Housing for the gears that charge a breaker's spring, by motor or by hand crank. It stands on a steel wall, z = 0; the output shaft's axis is the origin, x forward, y up.

- Output shaft: flanged bush, 17 mm outside, seated at z = 8; its second bush sits in a lid that closes the case at z = 46.
- On the shaft: a worm wheel of 51 mm at z = 9 to 25, and a gear of 84 mm at z = 31 to 45.
- Worm: 25 mm, along x at y = 35, z = 17; flanged bushes, 14 mm outside, 20 mm flanges, seated at x = ±28.
- Motor pinion: 42 mm, at y = -60, level with the gear; the lid carries the motor.
- Loads: 0.8 kN of chain pull at z = 60, 0.8 kN of worm thrust.
- Room: 51 mm in front, 77 behind, 123 below.
- Packed with grease. 2,000 a year.

The gears nest in steps, which suits a casting open toward the lid. I die-cast it in A380 with 3 mm walls. All walls draft by 1.5 degrees one way, so the tool parts at the rim and needs no slides; the worm's cross bore is machined instead.

The lower room holds worm and worm wheel. From z = 29.5 the case widens to 44 mm radius for the gear and 23 mm for the pinion, measured at the rim; with the draft it clears the teeth by 1.6 to 1.9 mm.

Faces, bush seats and threads are milled in three holdings, from 0.5 mm of stock on the faces. The worm's bushes get flat thrust faces inside, since they take the hand crank's thrust.

Three M6 threads in the back hold the case to the wall; four M5 threads in the rim hold the lid. The chain pulls beyond the rim, so the lid's bush carries about 1 kN. Two 4 mm dowel holes pass that on and keep the shaft's bushes in line.

The part in CadQuery (millimetres):

```python
"""Gear case."""

import math
import cadquery as cq


def polar(radius, angle, centre=(0, 0)):
    return (centre[0] + radius * math.cos(math.radians(angle)), centre[1] + radius * math.sin(math.radians(angle)))


def heading(a, b):
    return math.degrees(math.atan2(b[1] - a[1], b[0] - a[0]))


THREAD_PITCH = {3: 0.5, 4: 0.7, 5: 0.8, 6: 1, 8: 1.25, 10: 1.5, 12: 1.75, 16: 2, 20: 1.5, 42: 1.5}
RUN_OUT, DRILL_ANGLE = 3, 140  # a blind hole is drilled so many pitches deeper than its thread
WIDTH = 566
HEIGHT = 440
WALL_Y = (-141, -49, 43, 172)  # left faces of the breaker's inner walls, measured across it; the last wall carries the case
CRANK_Y = 155
MODULE = 1.5
WORM_D = 22
WORM_TEETH = 32
WORM_Z = WALL_Y[3] - CRANK_Y
WORM_CENTRES = (WORM_D + MODULE * WORM_TEETH) / 2
GEAR_TEETH = 54
MOTOR_TEETH = 26
MOTOR = (0, -MODULE * (GEAR_TEETH + MOTOR_TEETH) / 2)
CASE_WALL, CASE_STEP, CASE_RIM = 3, 29.5, 46
CASE_DRAFT, CASE_STOCK, CASE_FILLET, LID_T = 1.5, 0.5, 1.5, 5
WORM_ROOM, WORM_ROOM_TOP, GEAR_ROOM = 28, 51, 44
PINION_ROOM, ROOM_R, EAR_R = 23, 5, 6
CASE_SCREWS, LID_SCREWS, LID_DOWELS = [(0, 58), (-24, -24), (24, -24)], [(-20, 60), (39, 54), (-36, -50), (36, -50)], [(-50, 0), (0, -89)]
DOWEL_D, DOWEL_L = 4, 12
CASE_M = 6
LID_M = 5
CASE_THREAD = 12
SPROCKET_BORE = 15
HAND_SHAFT_D = 12
HUB = (0, 0)
BUSH_FLANGE = 1
BUSHES = {8: (10, 7.5, 15, BUSH_FLANGE), 12: (14, 7, 20, BUSH_FLANGE), 15: (17, 9, 23, BUSH_FLANGE),
          25: (28, 11.5, 35, 1.5), 35: (39, 16, 47, 2)}
BUSH_SEAT = {inside: sizes[0] for inside, sizes in BUSHES.items()}


def outline(rounds, z, inset=0):
    """A wire of straight lines and arcs at height z, led anticlockwise round (centre, radius) pairs."""
    rounds = [(centre, radius - inset) for centre, radius in rounds]
    ways = []
    for (a, from_r), (b, to_r) in zip(rounds, rounds[1:] + rounds[:1]):
        ways.append(heading(a, b) - 90 + math.degrees(math.asin((from_r - to_r) / math.dist(a, b))))
    edges = []
    for k, (centre, radius) in enumerate(rounds):
        turn = (ways[k] - ways[k - 1]) % 360
        start, middle, end = (cq.Vector(*polar(radius, ways[k - 1] + share * turn, centre), z) for share in (0, 0.5, 1))
        next_centre, next_radius = rounds[(k + 1) % len(rounds)]
        edges.append(cq.Edge.makeThreePointArc(start, middle, end))
        edges.append(cq.Edge.makeLine(end, cq.Vector(*polar(next_radius, ways[k], next_centre), z)))
    return cq.Wire.assembleEdges(edges)


def tap_drill(size):
    return math.ceil(round(10 * (size - THREAD_PITCH[size]), 1)) / 10


def tapped(size, depth):
    """A blind thread, and the core hole that runs on beyond it and ends in the drill's point."""
    core = tap_drill(size) / 2
    bottom = depth + RUN_OUT * THREAD_PITCH[size]
    point = bottom + core / math.tan(math.radians(DRILL_ANGLE / 2))
    return (
        cq.Workplane("XZ")
        .polyline([(0, 0), (size / 2, 0), (size / 2, depth), (core, depth), (core, bottom), (0, point)])
        .close()
        .revolve()
    )


def inside_corners(body):
    """The edges along which two faces meet in a notch."""
    solid = body.solids().val()

    def in_notch(edge):
        middle = edge.positionAt(0.5)
        faces = edge.ancestors(solid, "Face").Faces()
        a, b = faces[0].normalAt(middle), faces[-1].normalAt(middle)
        return a.cross(b).Length > 0.4 and solid.isInside(middle + (a - b) * 0.01)

    return body.edges().filter(in_notch)


CASE_HUB_Z = BUSHES[SPROCKET_BORE][1] - BUSH_FLANGE
WORM_BOSS = WORM_ROOM + BUSHES[HAND_SHAFT_D][1] - BUSH_FLANGE
THRUST_FACE = BUSHES[HAND_SHAFT_D][2]
THRUST_FLOOR = WORM_Z - THRUST_FACE / 2 - 1
CASE_CORES = [(HUB, BUSH_SEAT[SPROCKET_BORE] - 2 * CASE_STOCK, CASE_HUB_Z + CASE_STOCK, -CASE_FILLET),
              *[(place, tap_drill(LID_M) - CASE_STOCK, CASE_RIM + CASE_STOCK, CASE_RIM - CASE_THREAD - CASE_STOCK) for place in LID_SCREWS],
              *[(place, EAR_R + 1.5, top, CASE_THREAD + 2 * CASE_WALL)
                for place, top in zip(CASE_SCREWS, (CASE_RIM + CASE_STOCK, CASE_STEP, CASE_STEP))]]


def worm_room(grow):
    half = WORM_ROOM - CASE_STOCK
    return [(HUB, half + grow), *[((way * (half - ROOM_R), WORM_ROOM_TOP - ROOM_R), ROOM_R + grow) for way in (1, -1)]]


def gear_room(grow):
    front, rear = (((way * WORM_ROOM, WORM_ROOM_TOP - CASE_WALL), ROOM_R + grow) for way in (1, -1))
    return [(MOTOR, PINION_ROOM + grow), (HUB, GEAR_ROOM + grow), front, rear, (HUB, GEAR_ROOM + grow)]


def drafted(rounds, top, bottom, radius=None):
    """A body that narrows from its outline at the top, with a radius round the bottom."""
    inset = (top - bottom) * math.tan(math.radians(CASE_DRAFT))
    body = cq.Workplane(obj=cq.Solid.makeLoft([outline(rounds, top), outline(rounds, bottom, inset)], True))
    if radius:
        body = body.faces("<Z").edges().fillet(radius)
    return body


def core_pin(place, diameter, root, tip):
    length = abs(tip - root)
    pin = cq.Solid.makeCone(diameter / 2, diameter / 2 - length * math.tan(math.radians(2 * CASE_DRAFT)), length,
                            cq.Vector(*place, root), cq.Vector(0, 0, math.copysign(1, tip - root)))
    return cq.Workplane(obj=pin).edges(cq.selectors.RadiusNthSelector(0)).fillet(0.8)


def gear_case_casting():
    rim, step, back = CASE_RIM + CASE_STOCK, CASE_STEP - CASE_WALL, -CASE_STOCK
    ears = [*[(place, rim, rim - CASE_THREAD, CASE_FILLET) for place in LID_SCREWS],
            *[(place, rim, rim + LID_T - DOWEL_L, CASE_FILLET) for place in LID_DOWELS],
            *[(place, top, back, None) for place, top in zip(CASE_SCREWS, (rim, CASE_STEP, CASE_STEP))]]
    x, y = WORM_BOSS - CASE_WALL, THRUST_FACE / 2
    bearings = [((across, WORM_CENTRES + along), CASE_WALL) for across, along in ((x, -y), (x, y), (-x, y), (-x, -y))]
    casting = (
        drafted(gear_room(CASE_WALL), rim, step, CASE_FILLET)
        .union(drafted(worm_room(CASE_WALL), CASE_STEP, back))
        .union(drafted(bearings, CASE_STEP, THRUST_FLOOR, CASE_FILLET))
        .union(cq.Workplane().newObject([
            drafted([(place, EAR_R), (polar(2 * EAR_R, heading(place, HUB), place), EAR_R + 1)], *levels).val()
            for place, *levels in ears]))
    )
    casting = inside_corners(casting).fillet(1)
    casting = (
        casting
        .cut(drafted(gear_room(0), rim, CASE_STEP, CASE_FILLET))
        .cut(drafted(worm_room(0), CASE_STEP, CASE_WALL, CASE_FILLET))
    )
    hub = (
        cq.Workplane("XY", origin=(0, 0, CASE_WALL))
        .circle(BUSHES[SPROCKET_BORE][2] / 2 + 1)
        .extrude(CASE_HUB_Z + CASE_STOCK - CASE_WALL, taper=2 * CASE_DRAFT)
    )
    casting = casting.union(hub).edges(cq.selectors.NearestToPointSelector((0, 0, CASE_WALL))).fillet(CASE_FILLET)
    pins = CASE_CORES + [(place, tap_drill(CASE_M) - CASE_STOCK, back, CASE_THREAD + CASE_WALL) for place in CASE_SCREWS]
    return casting.cut(cq.Workplane().newObject([core_pin(*pin).val() for pin in pins]))


case = gear_case_casting().intersect(cq.Workplane().box(HEIGHT, HEIGHT, CASE_RIM, centered=(True, True, False)))
case = case.cut(cq.Workplane("XY", origin=(0, 0, CASE_HUB_Z)).circle(WORM_ROOM / 2).extrude(CASE_WALL))
case = case.cut(  # thrust faces for the worm's bushes
    cq.Workplane("XY", origin=(0, 0, THRUST_FLOOR))
    .pushPoints([(way * (WORM_ROOM - ROOM_R), WORM_CENTRES) for way in (-1, 1)])
    .slot2D(THRUST_FACE + 2 * ROOM_R, 2 * ROOM_R, 90)
    .extrude(CASE_RIM)
)
case = case.cut(
    cq.Workplane("YZ", origin=(0, WORM_CENTRES, WORM_Z)).circle(BUSH_SEAT[HAND_SHAFT_D] / 2).extrude(WIDTH, both=True)
)
for x, y in CASE_SCREWS:
    case = case.cut(tapped(CASE_M, CASE_THREAD).translate((x, y, 0)))
for size, places in ((LID_M, LID_SCREWS), (DOWEL_D, LID_DOWELS), (BUSH_SEAT[SPROCKET_BORE], [HUB])):
    case = case.cut(cq.Workplane().pushPoints(places).circle(size / 2).extrude(CASE_RIM))

result = case
```
